Seven cables and air tubes pass through the hollow reducer of a robot's forearm joint. Something must keep them off the reducer's fast inner shaft. Distances are along the joint axis from the reducer's back face, positive toward the elbow.

- Forearm wall: a 22 H7 bore from −2.1 to −8.5 mm, with a recess of 36.5 mm diameter in front of it, from −0.1 to −2.1 mm. The part turns with the forearm.
- Inner shaft: 21 mm bore, turning at up to 4,700 rpm against the forearm. It must never be touched.
- Reducer housing: back face at 0, round a 32.1 mm opening in which the inner shaft ends at 1 mm. The housing turns with the forearm.
- Sheet guard in the elbow: a 22 mm hole, far face at 62.5 mm. The cables must not rub on its edge.
- A bought rubber grip for a 17 mm bore is pushed in from the forearm end.
- The bundle twists by ±190°.
- The part must not creep along the axis.
- 450 a year.

The grip fixes the bore at 17 mm and the shaft leaves 21 mm, so 4 mm of diameter is all there is to share. I make the tube 19 mm outside: a 1 mm wall, and 1 mm of air to the spinning shaft. It is turned from 6061 bar and drilled through, since the thin tube, the collar and the hub are then one piece.

The hub is 22.05 mm for a light press in the 22 mm bore and 4 mm long. In front of it a collar, 36 mm across and 2 mm thick, fills the recess. If the press ever loosens, the reducer's back face still traps the collar with 0.1 mm of play.

The tube runs 66.5 mm toward the elbow, so it ends 4 mm beyond the guard and the cables never meet the sheet's edge. Both mouths of the bore are chamfered by 0.3 mm. The whole piece is 72.5 mm long.

The model, in build123d:

```python
"""Elbow sleeve. z = 0 is the reducer's back face, and z points toward the forearm, so the brief's distances change sign here."""

import math
from collections import namedtuple
from functools import cache
from build123d import *

FRONT = (1, 0, 0)
LEFT = (0, 1, 0)
STOCK = 2
LEAD_IN = 0.5
SLEEVE_PRESS = 0.05
DRILL_POINT = 140
REAMER_STOP = 0.5
Bolts = namedtuple("Bolts", "circle count size")
Reducer = namedtuple("Reducer", "size ring ring_bolts body flange flange_bolts back nose seat lip length shaft hollow shaft_bolts grams torques ratio body_seal back_seal cup", defaults=(50, 0, 0, 0))
SIZE_17 = Reducer("17", 50, Bolts(41, 6, 4), 60, 74, Bolts(67, 8, 3), 58, 3, 33, 38, 40, 32, 21, Bolts(26.5, 4, 3), 690, (34, 44), back_seal=50)
GUARD_SHEET = 2
SLEEVE_END = 6
J4_FACE = 56
J4_PLATE_SEAT = 35.5
SLEEVE_MOUTH = 4  # how far the elbow's sleeve reaches through the guard
Bore = namedtuple("Bore", "name spots way top steps fits", defaults=((),))  # steps: (diameter, level of its floor); fits: the H7 diameters


def facing(spot, way, level):
    """The plane at that level which looks along way, with its origin on the line through spot."""
    spot, way = Vector(spot), Vector(way)
    return Plane(spot + way * (level - spot.dot(way)), x_dir=LEFT if abs(way.X) > 0.9 else FRONT, z_dir=way)


def half_section(points):
    """A face for revolving about z, from (radius, z) points."""
    return Face(Wire.make_polygon([(r, 0, z) for r, z in points]))


def rounds(spots, way, points):
    """One body of revolution on each spot; points are (radius, level)."""
    body = Solid.revolve(half_section(points), 360, Axis.Z)
    return [body.moved(facing(spot, way, 0).location) for spot in spots]


def pilot_drill(holes):
    """The diameter of the drill, and the level that its full diameter reaches."""
    if holes.kind == "tap":
        return round(holes.d - holes.pitch + 0.01, 1), holes.bottom - 2 * holes.pitch
    return (round(holes.d - 0.2, 1), holes.bottom - REAMER_STOP) if holes.kind == "ream" else (holes.d, holes.bottom)


def point_length(diameter):
    return diameter / 2 / math.tan(math.radians(DRILL_POINT / 2))


def cutter(feature):
    """What a bore or a set of holes takes away."""
    if isinstance(feature, Bore):
        points, mouth = [(0, feature.top + STOCK + 1)], feature.top
        for d, floor in feature.steps:
            lead = LEAD_IN * (d in feature.fits)
            points.append((d / 2 + lead, points[-1][1]))
            if lead:
                points += [(d / 2 + lead, mouth)] * (points[-1][1] > mouth) + [(d / 2, mouth - lead)]
            points.append((d / 2, floor))
            mouth = floor
        return rounds(feature.spots, feature.way, [*points, (0, mouth)])
    drill, end = pilot_drill(feature)
    points = [(0, feature.top + 0.5), (feature.d / 2, feature.top + 0.5), (feature.d / 2, feature.bottom)]
    if drill != feature.d:
        points += [(drill / 2, feature.bottom), (drill / 2, end)]
    return rounds(feature.spots, feature.way, [*points, (0, end - point_length(drill))])


def machine(*features):
    """Cuts bores and holes into the part being built."""
    for feature in features:
        add(cutter(feature), mode=Mode.SUBTRACT)


def stepped(steps, start, inside=False, edge=LEAD_IN):
    """The (radius, z) contour of (diameter, end) steps that begin at start, with each standing corner chamfered."""
    points, sign = [], -1 if inside else 1
    for k, (d, end) in enumerate(steps):
        for z, other, way in ((start, k - 1, 1), (end, k + 1, -1)):
            rise = sign * (d - steps[other][0]) / 2 if 0 <= other < len(steps) else 9
            cut = min(edge, rise / 2, (end - start) / 3)
            points += [(d / 2 - sign * cut, z), (d / 2, z + way * cut)][::way] if cut >= 0.2 else [(d / 2, z)]
        start = end
    return points


Turned = namedtuple("Turned", "start outside inside edge", defaults=((), LEAD_IN))  # (diameter, end) steps along z


def turned(shape):
    """The half section of a turned piece."""
    inner = stepped(shape.inside, shape.start, True, shape.edge) if shape.inside else [(0, shape.start), (0, shape.outside[-1][1])]
    return half_section(stepped(shape.outside, shape.start, edge=shape.edge) + inner[::-1])


def sleeve_collar(unit):
    return unit.shaft + 4


def sleeve_bore(unit):
    return unit.hollow - 4


def sleeve_hub(unit):
    return unit.hollow + 1


Round = namedtuple("Round", "shape work", defaults=((),))


@cache
def make_round(piece):
    with BuildPart() as part:
        revolve(turned(piece.shape), Axis.Z)
        machine(*piece.work)
    return part.part


def sleeve(unit, length):
    """It keeps the cables off the fast wave generator, which it clears by 1 mm: its hub is pressed into the link, and its collar is trapped behind the reducer."""
    return Round(Turned(-length, ((unit.hollow - 2, 0), (sleeve_collar(unit), 2), (sleeve_hub(unit) + SLEEVE_PRESS, SLEEVE_END)), ((sleeve_bore(unit), SLEEVE_END),), 0.3))


ELBOW_SLEEVE = sleeve(SIZE_17, J4_FACE + SIZE_17.length - J4_PLATE_SEAT + GUARD_SHEET + SLEEVE_MOUTH)

result = make_round(ELBOW_SLEEVE)
```
